- Holds a drone's slide-in battery by friction alone; the pilot pushes the battery in and pulls it out by hand.
- Datum: middle of the underside of a rigid bridge over the battery; x forward, mm.
- That underside is 10.4 long and at least 18.8 wide. It slopes down towards the front by 8°, and a lip closes its front end.
- The battery, 25 wide and flat on top, lies on a smooth deck, which is open under the bridge. Its top is 3.2 below the datum, and may swell by 0.8. Its front edge is rounded by 1. It enters from behind.
- Battery mass 16.3 g. It must stay through a 40 g knock towards the tail: 6.4 N. Friction is taken as 0.45 on its top and bottom.
- Indoor use, many battery changes a day.
- One a craft, 30,000 a year.

Friction acts on both faces of the battery, so holding 6.4 N takes a press of 6.4 / (2 x 0.45) = 7.1 N. Foam gives that softly and makes room for a swollen battery. At 0.8 mm of swelling the mean squeeze is 40%, so the press doubles to about 17 N and the pilot pulls with some 16 N.

I fill most of the bridge: 10 x 18 mm, with 0.8 mm corners. At 4 mm thick in a mean gap of 3.2 mm the pad is squeezed by a fifth. Foam that gives 60 kPa at a quarter gives about 48 kPa there, so 180 mm² press with 8.6 N and hold 7.7 N. That margin is thin: a mean gap only 0.14 mm wider brings the hold down to 6.4 N, and a thin battery, thin sheet or foam that has taken a set can each do that.

At the rear edge the gap is about 3.9 mm, so the entering battery hardly touches the pad, and the squeeze grows to nearly two fifths at the front. A swollen battery meets about 0.9 mm of foam at the rear edge, and its rounded front edge leads it in. So the pad can be a plain flat piece, cut from self-adhesive sheet on a steel-rule die. The adhesive holds it to the bridge, and the lip backs it as the battery pushes in. The friction value still needs a test. So does the hold of the thinnest battery under a pad that has long been squeezed; if it falls short of 6.4 N, the pad needs firmer foam.

CAD program (FreeCAD, mm):

```python
"""Battery pad. Self-adhesive foam, squeezed between the bridge and the battery.
The origin is the middle of the pad's lower face. The face at z = 4 sticks to the bridge, its middle on the datum, so the pad tilts with the slope."""

import FreeCAD as App
import Part
from FreeCAD import Vector

PAD_L, PAD_W, PAD_T = 10, 18, 4  # EVA, 60 kPa at a quarter: squeezed by up to 38% by an unswollen battery, it presses with 9 N

pad = Part.makeBox(PAD_L, PAD_W, PAD_T, Vector(-PAD_L / 2, -PAD_W / 2, 0))
upright = [e for e in pad.Edges if abs(e.CenterOfMass.z - PAD_T / 2) < 0.01]
pad = pad.makeFillet(0.8, upright)

result = pad
Part.show(result)
```
